A 3 mm phototransistor reads the light from a clear guide on the back of the hand, and this part holds the two in line and in the dark. The detector is 5.2 mm long with a 3.8 mm flange, 1 mm thick. It stands on a board of 6.8 × 6.4 × 0.8 mm with its corners cut by 0.9 mm, whose centre lies 0.6 mm above the optical axis. Two leads are soldered to that board 2.4 mm above the axis, 3.6 mm apart.

The datum is a plane 0.2 mm behind the guide's end face, with the axis 2 mm above the guide's underside. Behind it the guide forms a soft fork, 9.4 mm wide inside and 5 mm high, whose hooks stand 7.4 mm apart from 4.5 to 6 mm back. A cap, glued on and with the leads bonded in its hole, closes the rear with a spigot of 6.8 × 6.4 mm, 1.2 mm deep, its corners cut like the board's. The part slides under a limp film. Snagged leads may pull with 20 N. Production is 500 a year.

At 500 small, lightly loaded pieces a year I print it in black PETG filament, which keeps room light out, and drill the bore afterwards so that the detector sits true.

The body is 9 mm wide, 8.6 mm high and 14 mm long, which leaves 0.2 mm for adhesive at each cheek of the fork. A notch in each side, 0.8 mm deep and 1.5 mm long, takes the hooks, so a tug on the leads goes into the fork. Long edges are bevelled by 1.5 mm to slide under the film.

The 3.1 mm bore puts the detector's dome 2.2 mm behind the face, in shade. It widens to 4.2 mm for the flange, through a cone. The board rests on a shoulder 7.4 mm back, in a 7.2 × 6.8 mm pocket with 0.9 mm walls. A 0.5 mm deep recess in the shoulder clears the solder of the leads. Behind the board 4.6 mm remains for the leads before the cap's spigot.

The model, in FreeCAD:

```python
"""Root housing."""

import FreeCAD as App
import Part
from FreeCAD import Vector

STRIP_T = 5
CHANNEL_W = 9
OPTIC_Z = 2  # height of the optical axis
FORK_L, HOOK_L, HOOK_W = 6, 1.5, 0.8
POD_W, POD_H, POD_Z = CHANNEL_W, 8.6, 2.6
ROOT_L = 14
ROOT_BEVEL = 1.5
LEAD_IN = 0.3
OPTIC_L = 5.2
OPTIC_BORE = 3.1
FLANGE_T = 1
FLANGE_BORE = 4.2
DETECTOR_SETBACK = 2.2
END_W = 6.8
END_H = 6.4
END_BEVEL = 0.9
END_PLAY = 0.2
PAD_Y = 1.8
PAD_Z = 2.4


def optic(setback):
    """Place of the detector in its housing: on the front of its board, Z toward the guide."""
    turn = App.Rotation(Vector(0, -1, 0), Vector(0, 0, 1), Vector(-1, 0, 0), "ZXY")
    return App.Placement(Vector(setback + OPTIC_L, 0, OPTIC_Z), turn)


def octagon(x, wide, high, bevel):
    """Face across the housing, on its middle, x behind its front face."""
    y, z = wide / 2, high / 2
    corners = [
        (y, bevel - z), (y, z - bevel), (y - bevel, z), (bevel - y, z),
        (-y, z - bevel), (-y, bevel - z), (bevel - y, -z), (y - bevel, -z),
    ]
    points = [Vector(x, a, POD_Z + b) for a, b in corners]
    return Part.Face(Part.makePolygon(points + points[:1]))


def housing(long, bevel, setback, notch):
    """Origin on the datum plane, 0.2 behind the guide's end face, level with the guide's underside; X away from the guide."""
    shoulder = setback + OPTIC_L
    end_w, end_h = END_W + 2 * END_PLAY, END_H + 2 * END_PLAY
    pod = octagon(0, POD_W, POD_H, bevel).extrude(Vector(long, 0, 0))
    pod = pod.cut(octagon(shoulder, end_w, end_h, END_BEVEL).extrude(Vector(long, 0, 0)))

    front = [e for e in pod.Edges if e.BoundBox.XMax < 0.01]
    mouth = [
        e for e in pod.Edges
        if e.BoundBox.XMin > long - 0.01
        and abs(e.CenterOfMass.y) < end_w / 2 + 0.01
        and abs(e.CenterOfMass.z - POD_Z) < end_h / 2 + 0.01
    ]
    pod = pod.makeChamfer(LEAD_IN, front + mouth)

    bore = Part.makeCylinder(OPTIC_BORE / 2, shoulder)
    flange = Part.makeCylinder(FLANGE_BORE / 2, FLANGE_T + 0.2)
    cone = Part.makeCone(FLANGE_BORE / 2, OPTIC_BORE / 2, (FLANGE_BORE - OPTIC_BORE) / 2, Vector(0, 0, FLANGE_T + 0.2))
    # room for the solder of the two leads
    pad_w = 2 * PAD_Y + 1.4
    pads = Part.makeBox(pad_w, 1.4, 0.5, Vector(-pad_w / 2, PAD_Z - 0.7, 0))
    seat = bore.multiFuse([flange, cone, pads])
    pod = pod.cut(seat.transformed(optic(setback).toMatrix()))

    # notches for the fork's hooks
    for y in (-POD_W / 2, POD_W / 2):
        pod = pod.cut(Part.makeBox(HOOK_L, 2 * HOOK_W, STRIP_T, Vector(notch, y - HOOK_W, 0)))
    return pod.removeSplitter()


def make_root_housing():
    return housing(ROOT_L, ROOT_BEVEL, DETECTOR_SETBACK, FORK_L - HOOK_L)


result = make_root_housing()
Part.show(result)
```
